Cable outlet of a 200 V servo motor; 30,000 a year. Datum (mm): the cover's seat, z outward, origin at the window's centre.

- Cover: window 14.1 x 11.3; M2 posts at x = ±9.6; room on the seat 25.3 x 14.3. A 1.5 thick gasket, 16.4 x 14, rings the window and wants 20% squeeze.
- Power: four 0.64 square pins, 3 apart, y = 2.1. The plug needs a bay 11.65 x 2.65, 6.6 deep, two corners cut by 0.6, and a latch ramp on the +y side.
- Signals: seven 0.5 round pins, 1.5 apart, y = -4. The plug is 10.5 x 2.5, centred at y = -3.5, enters 3.2, and has keys at x = ±3.75.
- Inside: pins reach z = -5.9, into a duct whose face is at -2.2. It has a guide slot 11.6 x 1.3 at y = -0.7, 4.8 deep.

Outside: indoors in a placement machine, 0 to 40 °C, IP55. About 80 °C inside.

The pins run straight through, so the body is moulded round them, which leaves no open holes. Glass-filled PBT, grade V0, suits 200 V and the heat.

A 1.6 mm plate fills the seat. Two feet, 1.2 mm high, stop on the cover and hold the gasket at 1.2 mm, its 20%. A 13.8 x 11 mm spigot centres the piece in the window.

Outside, the power bay has a chamfered mouth, cut corners, low webs between the pins and the latch ramp. The signal bay is shallower and keyed. The two rows of pins are 5.5 mm apart, face to face.

Inside, the pins would meet their sockets blind. A tongue reaching z = -6.8 enters the guide slot first, since the longest pin ends at -5.9, and it also parts power from signals. Short ribs stand between the power pins.

The body parts in the middle of its plate; a slide forms the ramp's catch.

CAD program (build123d, mm):

```python
"""Receptacle. Moulded round its pins, which pass straight through: outside they take the cable's two plugs, inside they plug into the lead duct. z = 0 lies on the cover."""

from build123d import *

LEAD_IN = 0.3
MOULD_PLAY = 0.1
SIGNALS = 7
MOULD_DRAFT = 0.6
PLATE_W, PLATE_H, PLATE_R, PLATE_T = 25.3, 14.3, 2.5, 1.6
FOOT_X, FOOT_W, FOOT_L, FOOT_H = 10.5, 3, 11, 1.2  # two feet limit the gasket's squeeze to 20 %
PLATE_FACE = FOOT_H + PLATE_T
WINDOW_W = 13.8
WINDOW_H = 11
WINDOW_R = 1.5
SPIGOT_BACK = 1
OUTLET_SCREW_X = 9.6
OUTLET_HOLE = 2.3
BAY_FLOOR, BAY_WALL, BAY_LEAD, WEB_H = 1.4, 0.8, 0.25, 1
POWER_ROW, POWER_PITCH, POWER_PIN, CELL_W, CELL_KEY, CELL_DEPTH = 2.1, 3, 0.64, 2.65, 0.6, 6.6  # for a Molex Micro-Fit 3.0 plug, 43645-0400
RAMP_W, RAMP_H, RAMP_L = 1.4, 1.2, 2.4  # for its latch
SIGNAL_ROW, SIGNAL_PITCH, SIGNAL_PIN, ZH_OFFSET, ZH_DEPTH = -4, 1.5, 0.5, 0.5, 3.2  # for a JST ZH plug, ZHR-7; 5.5 from the power pins
ZH_W = 10.5
ZH_H = 2.5
ZH_KEY = (0.6, 0.4)
ZH_KEY_X = 3.75
POWER_ENDS, EARTH_ENDS, SIGNAL_ENDS = (-5, 6), (-5.9, 7.5), (-5.4, 4.2)  # earth makes first and breaks last at both ends
TONGUE_Y, TONGUE_W, TONGUE_T, TONGUE_END = -0.7, 11.4, 1, -6.8  # it finds the duct before the pins do, and parts power from signals
DUCT_FACE = -2.2
EARTH_PIN, *PHASE_PINS = POWER_PINS = [((k - 1.5) * POWER_PITCH, POWER_ROW) for k in range(4)]
SIGNAL_PINS = [(((SIGNALS - 1) / 2 - k) * SIGNAL_PITCH, SIGNAL_ROW) for k in range(SIGNALS)]


def rounded(w, h, r, z, x=0.0, y=0.0):
    with BuildSketch(Plane.XY.offset(z)) as s:
        with Locations((x, y)):
            RectangleRounded(w, h, r)
    return s.sketch


OUTLET_SCREWS = [(s * OUTLET_SCREW_X, 0) for s in (1, -1)]


def make_pin(width, ends, square=True):
    """A pin with a point at each end, in its place along the outlet's z."""
    with BuildPart() as p:
        with BuildSketch(Plane.XY.offset(ends[0])):
            Rectangle(width, width) if square else Circle(width / 2)
        extrude(amount=ends[1] - ends[0])
        chamfer(p.edges().group_by(Axis.Z)[0] + p.edges().group_by(Axis.Z)[-1], width / 4)
    return p.part


def outlet_pins():
    """The phase pins, the earth pin and the signal pins, each with its places."""
    return [(make_pin(POWER_PIN, POWER_ENDS), PHASE_PINS), (make_pin(POWER_PIN, EARTH_ENDS), [EARTH_PIN]), (make_pin(SIGNAL_PIN, SIGNAL_ENDS, False), SIGNAL_PINS)]


def zh_section(z, play=0.0):
    """A ZH plug with its two keys, as it lies on the signal pins."""
    with BuildSketch(Plane.XY.offset(z)) as s:
        with Locations((0, SIGNAL_ROW + ZH_OFFSET)):
            Rectangle(ZH_W + 2 * play, ZH_H + 2 * play)
            with Locations((-ZH_KEY_X, ZH_H / 2), (ZH_KEY_X, ZH_H / 2)):
                Rectangle(ZH_KEY[0] + 2 * play, 2 * (ZH_KEY[1] + play))
    return s.sketch


row, mouth, signal_mouth, wall = 3 * POWER_PITCH + CELL_W, BAY_FLOOR + CELL_DEPTH, BAY_FLOOR + ZH_DEPTH, POWER_ROW + CELL_W / 2 + BAY_WALL
low = SIGNAL_ROW + ZH_OFFSET - ZH_H / 2 - MOULD_PLAY - BAY_WALL
with BuildPart() as p:
    extrude(rounded(PLATE_W, PLATE_H, PLATE_R, FOOT_H), PLATE_T)
    extrude(rounded(WINDOW_W, WINDOW_H, WINDOW_R, FOOT_H), -FOOT_H - SPIGOT_BACK, taper=MOULD_DRAFT)
    for side in (1, -1):
        extrude(rounded(FOOT_W, FOOT_L, 0.8, 0, side * FOOT_X), FOOT_H)
    # Inside: the tongue, and a rib between each two power pins
    extrude(rounded(TONGUE_W, TONGUE_T + MOULD_PLAY, 0.2, -SPIGOT_BACK, y=TONGUE_Y), TONGUE_END + LEAD_IN + SPIGOT_BACK, taper=MOULD_DRAFT)
    extrude(p.faces().sort_by(Axis.Z)[0], LEAD_IN, taper=30)
    for x, y in PHASE_PINS:
        extrude(rounded(BAY_WALL, CELL_W + BAY_WALL, 0.2, -SPIGOT_BACK, x - POWER_PITCH / 2, y), DUCT_FACE + 2 * MOULD_PLAY + SPIGOT_BACK)
    # Power bay: keyed at its ends, with a chamfered mouth and low webs between the pins; and the ramp for the latch
    extrude(rounded(ZH_W + 2 * (BAY_WALL + MOULD_PLAY), POWER_ROW - low, 0.5, PLATE_FACE, y=(POWER_ROW + low) / 2), signal_mouth - PLATE_FACE, taper=MOULD_DRAFT)
    extrude(rounded(row + 2 * BAY_WALL, CELL_W + 2 * BAY_WALL, 0.5, PLATE_FACE, y=POWER_ROW), mouth - PLATE_FACE, taper=MOULD_DRAFT)
    with BuildSketch(Plane.YZ):
        Polygon((wall - 0.2, mouth - RAMP_L), (wall + RAMP_H, mouth - RAMP_L), (wall + RAMP_H, mouth - RAMP_L + 0.5), (wall - 0.2, mouth), align=None)
    extrude(amount=RAMP_W / 2, both=True)
    with BuildSketch(Plane.XY.offset(mouth)) as cells:
        with Locations(*POWER_PINS):
            Rectangle(CELL_W, CELL_W)
        chamfer([v for v in cells.vertices() if v.Y < POWER_ROW and abs(v.X) > row / 2 - 0.01], CELL_KEY)
    extrude(amount=-CELL_DEPTH, taper=MOULD_DRAFT, mode=Mode.SUBTRACT)
    extrude(rounded(3 * POWER_PITCH, CELL_W, 0.1, mouth, y=POWER_ROW), WEB_H - CELL_DEPTH, taper=MOULD_DRAFT, mode=Mode.SUBTRACT)
    extrude(rounded(row + 2 * BAY_LEAD, CELL_W + 2 * BAY_LEAD, 0.1 + BAY_LEAD, mouth, y=POWER_ROW), -BAY_LEAD, taper=45, mode=Mode.SUBTRACT)
    # Signal bay
    extrude(zh_section(signal_mouth, MOULD_PLAY), -ZH_DEPTH, taper=MOULD_DRAFT, mode=Mode.SUBTRACT)
    extrude(zh_section(signal_mouth, MOULD_PLAY + BAY_LEAD), -BAY_LEAD - 0.05, taper=45, mode=Mode.SUBTRACT)
    with Locations(*OUTLET_SCREWS):
        Hole(OUTLET_HOLE / 2)
    for pin, places in outlet_pins():
        with Locations(*places):
            add(pin, mode=Mode.SUBTRACT)

result = p.part
```
